Please design the small front wheel of a 3.8 kg floor robot. It runs in a fork that swivels freely, with the wheel's axis 6 mm behind the swivel.

Take the middle of the axle as datum. The axle is a plain ground steel pin, 3.0 mm in diameter, fixed in the fork 12 mm above the floor. The cheeks of the fork stand 16.8 mm apart at the bottom, 5 mm below the axle, and draw in with their draft to 16.5 mm at 9.6 mm above it. Ahead of the axle the fork leaves 13.2 mm, and above it 13 mm. Through a window in the top of the fork an infrared reflective sensor looks down on the tread, to tell whether the wheel turns.

The wheel usually carries part of the robot's weight, but on a door sill it may carry all 37 N. It rolls at 0.3 m/s, and at 0.5 m/s at most, for an hour a day over hard floors and carpets, in dust and hair, without grease. It must let the robot turn on the spot without scrubbing. 300,000 a year.

Turning on the spot swivels the wheel under load, and a flat tread would scrub across its whole width. The tread is therefore a barrel: radius 12 mm in the middle and 9.6 mm at the ends, so on a hard floor it touches only near its middle. The 16 mm width spreads the load when it sinks into carpet, and leaves 0.35 mm to each cheek beside the axle, and 0.25 mm at the top of its flat ends, where the cheeks are closer.

Acetal runs dry on steel. The hub keeps the full 16 mm of length, so even 37 N presses only 37 / (3 × 16) = 0.8 MPa on the pin. The bore has 0.25 mm of play.

A solid barrel would cool slowly and sink. Ring-shaped pockets from both ends leave a 7 mm hub, a rim and a 2.4 mm web between them. The shape is the same from both ends, so it cannot go in the wrong way round.

Smooth and in one colour, a wheel reflects the same all the way round, and the sensor cannot tell whether it rolls or stands. The rim is therefore half white and half black, 180° each over the full 16 mm, so the reflection changes every π × 24 / 2 = 38 mm of travel. The black must come from carbon black, as some black dyes let infrared through.

Hub, web and the white half of the rim are one piece; the black acetal is a second shot. It can't be trusted to weld to acetal that has set, so it is keyed: it closes round the edge of the white web, 1.4 mm thick in the middle of the tread, and through three 1.5 mm holes in the web. The model gives the finished wheel as one solid, and under the name `black` the second shot alone, for its mould.

The model, in CadQuery:

```python
"""Caster wheel, about the middle of its axle, which is drawn upright, along z."""

import math

import cadquery as cq

DRAFT = 1
PLAY = 0.25
LINK_PIN_D = 3
CASTER_D = 24
CASTER_W = 16

r, w = CASTER_D / 2, CASTER_W / 2
wheel = (
    cq.Workplane("XZ")
    .moveTo(r - 2.4, -w)
    .threePointArc((r, 0), (r - 2.4, w))
    .lineTo(0, w)
    .lineTo(0, -w)
    .close()
    .revolve(360, (0, 0), (0, 1))
    .faces(">Z")
    .workplane(origin=(0, 0, w))
    .hole(LINK_PIN_D + PLAY)
)

# the ring between hub and rim, which narrows by the draft towards the web
slope = (w - 1.2) * math.tan(math.radians(DRAFT))
pocket = (
    cq.Workplane("XZ")
    .polyline([(7 / 2, w), (r - 3.8, w), (r - 3.8 - slope, 1.2), (7 / 2 + slope, 1.2)])
    .close()
    .revolve(360, (0, 0), (0, 1))
)
wheel = wheel.cut(pocket).cut(pocket.mirror("XY"))

result = wheel  # both shots, as the one piece that leaves the mould
```
